Ice cream mix runs from a hopper down into a freezing barrel through this neck, at up to 0.5 bar. Heights are from the barrel's axis. The barrel is a stainless tube of 102 mm outside and 96 inside with a 20 mm hole in its crown; scrapers sweep the bore, so nothing may enter it. The hopper's floor, also stainless, lies from 150 to 151.5 and also has a 20 mm hole. An air tube, 16 outside and 10 inside, plugs in from above and is pulled out by hand for washing. Its O-ring stands out to about 16.9 and lies 8 to 11 above the tube's foot. The mix enters by a hole 31 above that foot, which must end up about 6 over the floor. The neck must suit food; 300 are needed a year.

Barrel and hopper are stainless, so the neck is turned from 304 and welded to both. Bright bar of 25 leaves the outside as bought.

Each end has a 19.8 spigot that finds its hole, with a shoulder behind it. The lower spigot is 3 long, as thick as the barrel's wall. Its end stays at 48 from the axis and so never enters the bore. The upper one is 1.5 long and ends flush with the hopper's floor, so no mix is left standing.

The tube's seat is 25 deep, since 31 - 25 puts the inlet hole 6 over the floor. At 16.2 it guides the tube and squeezes the O-ring. A taper from 17.2 lets the ring slip in without being cut. Below the seat the bore is 12, which leaves a step for the tube's foot.

The part in OpenSCAD (millimetres):

```openscad
// Feed neck.

$fn = 96;

T = 1.5;
HOPPER_LOW = 150;

NECK_TOP = HOPPER_LOW + T;
FEED_NECK = [
    [6, 48],
    [9.9, 48],
    [9.9, 51],
    [12.5, 51],
    [12.5, HOPPER_LOW],
    [9.9, HOPPER_LOW],
    [9.9, NECK_TOP],
    [8.6, NECK_TOP],
    [8.1, NECK_TOP - 1.5],
    [8.1, NECK_TOP - 25],
    [6, NECK_TOP - 25]
];

// Feature: a profile of (radius, z) revolved about z.
module turned(profile) {
    rotate_extrude()
        polygon(profile);
}

turned(FEED_NECK);
```
